Along each side of a 3.3 m laser bed runs a beam that carries the table and, on its outer face, the rail of a travelling bridge. We need 300 a year.

Datum: the beam's middle, its top face and its outer face.

- Three posts, 100 x 100 mm, stand under it at 0 and ±1580 mm, flush with the outer face.
- A rail pad is welded to the outer face, 21 to 96 mm below the top.
- Cross members meet the inner face.
- Panels are held by M5 screws in the outer face, 125 mm below the top, at ±25, ±535, ±1045, ±1555 and ±1605 mm. There is no access for nuts.
- Room: ±1632 mm long; at most 160 mm below the top.
- Loads: 830 N from the bridge anywhere along the rail, 40 mm outside the outer face, and 2.6 kN spread over the length. Sag below 0.1 mm.

Sag and twist decide this beam. The bridge's load hangs outside it, which would twist an open channel, so I use closed hollow section: 100 x 150 x 8 in S235, as wide as the posts.

Between posts 1,480 mm is free. With I = 10.4 x 10⁶ mm⁴, the bridge bends it 830 x 1480³/(48 x 210,000 x 10.4 x 10⁶) = 0.026 mm and the spread load about 0.02 mm, so half the limit is left.

The 8 mm wall also takes the M5 threads directly, ten of them in the outer face, which saves nuts that nobody could reach. They are drilled and tapped once the frame is welded.

The beam is sawn to 3,260 mm and ends flush with the outer posts. The ends stay open: the rear one takes a welded plug, the front one is hidden by the front panel.

The part in FreeCAD (millimetres):

```python
"""Side beam. Origin: the middle of its length and section. Y runs along it, Z up; the outer face is at x = 50, the top at z = 75."""

import FreeCAD as App
import Part
from FreeCAD import Vector


def both(half):
    return -half, half


def row(count, pitch, middle=0):
    return [middle + (k - (count - 1) / 2) * pitch for k in range(count)]


FRAME_X, FRAME_Y, BED_Z, SKIN = 748, 1630, 770, 2  # half width, half length, height
BED_X = FRAME_X + SKIN
POST = (100, 100, 6)
SIDE_BEAM = (100, 150, 8)
POST_X = FRAME_X - POST[0] / 2
POST_YS = row(3, FRAME_Y - POST[1] / 2)
PANEL_ROWS, POST_HOLES = (250, 490, 645), both(25)
SCREW_D, SCREW_LENGTH = 5, 10
SIDE_SCREWS = [POST_YS[1] + POST_HOLES[1], POST_YS[2] + POST_HOLES[0]] + row(2, 510, 790)
END_SCREWS = [POST_YS[2] + POST_HOLES[1]]


def oblong(w, h, radius):
    """Bar along the whole beam, with its long edges rounded."""
    bar = Part.makeBox(w, 2 * FRAME_Y, h, Vector(-w / 2, -FRAME_Y, -h / 2))
    return bar.makeFillet(radius, [e for e in bar.Edges if e.BoundBox.YLength > FRAME_Y])


def tube(size):
    """Hollow section with corners of twice its wall."""
    w, h, wall = size
    return oblong(w, h, 2 * wall).cut(oblong(w - 2 * wall, h - 2 * wall, wall))


# Only the top row of panel screws reaches the beam
screw_x = BED_X - POST_X
screw_z = PANEL_ROWS[2] - (BED_Z - SIDE_BEAM[1] / 2)
holes = [
    Part.makeCylinder(SCREW_D / 2, SCREW_LENGTH + 8, Vector(screw_x, end * y, screw_z), Vector(-1, 0, 0))
    for end in (1, -1)
    for y in SIDE_SCREWS + END_SCREWS
]

result = tube(SIDE_BEAM).cut(holes)
Part.show(result)
```
